The feed and indexing drives of a gear shaper turn corners between 24.96 mm shafts that cross at right angles, always at 1:1 and with the same teeth on both sides of the mesh. Measured from the point where the axes cross, the gear's own shaft ends at 35 mm, and a bronze thrust flange 40 mm across stands behind the gear, at 62.1 mm at the nearest; on some shafts the gear sits in mid-length. The hardest-worked pair passes 45 N m at 22 rev/min, and others run almost unloaded at up to 700 rev/min, in dripping oil. In that hardest-worked pair the mate is a clutch gear, whose teeth are cut away within 35 mm of the crossing point, measured along its own axis. Each machine has ten, so 400 are needed a year.

At 1:1 the same teeth meet on every turn, so wear would concentrate on them. I use 16MnCr5 with case-hardened teeth and a ground bore. Thirty straight teeth of module 3 give a 90 mm pitch circle. The face is 18 mm, but the clutch gear's shortened teeth meet only the outer 14 mm of it. There the mean radius is 40 mm, and 45 N m becomes 1.1 kN on the teeth, about 75 N/mm² at the root.

The front face stands 35 mm from the crossing point, level with the end of its shaft. The back ends at 62 mm, which leaves at least 0.1 mm to the thrust flange. The 42 mm hub covers that flange, and a 6 mm cross pin goes through it at 55 mm, behind the teeth. The pin carries 45/0.025 = 1.8 kN on each side, 64 N/mm² in shear. A pin also fixes the gear in mid-shaft, where an end screw could not.

The blank is turned before the teeth are cut.

The part in CadQuery (millimetres):

```python
"""Mitre gear."""

import math
import cadquery as cq


def polar(r, degrees):
    return r * math.cos(math.radians(degrees)), r * math.sin(math.radians(degrees))


PIN_FIT = 0.02
PRESSURE = math.radians(20)
BACKLASH = 0.05
PIN_D = 6
TRAIN_D = 25
MITRE_MODULE, MITRE_TEETH, MITRE_FACE, MITRE_FRONT, MITRE_PIN, MITRE_BACK, MITRE_HUB = 3, 30, 18, 35, 55, 62, 42


def half_tooth(m, teeth, radius, pressure=PRESSURE):
    """Half the angle, in radians, that an involute tooth takes at a radius."""
    base = m * teeth / 2 * math.cos(pressure)
    roll = math.acos(min(base / radius, 1))
    return (math.pi / 2 - BACKLASH) / teeth + math.tan(pressure) - pressure - math.tan(roll) + roll


def toothed(teeth, flank, z):
    """A gear's outline at height z with a tooth on +x; flank is three (radius, half angle) from root to tip."""
    section = cq.Workplane("XY", origin=(0, 0, z))
    for k in range(teeth):
        mid = 2 * math.pi * k / teeth
        rise, fall = ([polar(r, math.degrees(mid + side * a)) for r, a in flank] for side in (-1, 1))
        section = section.lineTo(*rise[0]) if k else section.moveTo(*rise[0])
        section = (
            section.threePointArc(rise[1], rise[2])
            .threePointArc(polar(flank[-1][0], math.degrees(mid)), fall[2])
            .threePointArc(fall[1], fall[0])
        )
    return section.close().val()


def mitre_teeth():
    """A straight mitre gear with its apex at the origin, its hub toward +z and a tooth on +x."""
    m, r = MITRE_MODULE, MITRE_MODULE * MITRE_TEETH / 2
    cone, lean = r * math.sqrt(2), m / math.sqrt(2)
    flank = [(r * math.tan(math.pi / 4 + math.atan(h / cone)), math.sqrt(2) * half_tooth(m, 2 * cone / m, cone + h))
             for h in (-1.25 * m, 0, m)]
    small = 1 - MITRE_FACE / cone
    blank = (
        cq.Workplane("XZ")
        .polyline([
            (TRAIN_D / 2, MITRE_FRONT),
            (2 * r * small - MITRE_FRONT, MITRE_FRONT),
            ((r + 2 * lean) * small, (r - 2 * lean) * small),
            (r + 2 * lean, r - 2 * lean),
            (r - 4, r + 4),
            (MITRE_HUB / 2, r + 4),
            (MITRE_HUB / 2, MITRE_BACK),
            (TRAIN_D / 2, MITRE_BACK),
        ])
        .close()
        .revolve(360, (0, 0, 0), (0, 1, 0))
    )
    ends = [toothed(MITRE_TEETH, [(f * radius, a) for radius, a in flank], f * r) for f in (0.5, 1.5)]
    return blank.intersect(cq.Workplane(obj=cq.Solid.makeLoft(ends, True)))


def make_mitre_gear():
    # Reamed pin hole through the hub
    pin_hole = (
        cq.Workplane("YZ", origin=(0, 0, MITRE_PIN))
        .circle((PIN_D - PIN_FIT) / 2)
        .extrude(60, both=True)
    )
    return mitre_teeth().cut(pin_hole)


result = make_mitre_gear()
```
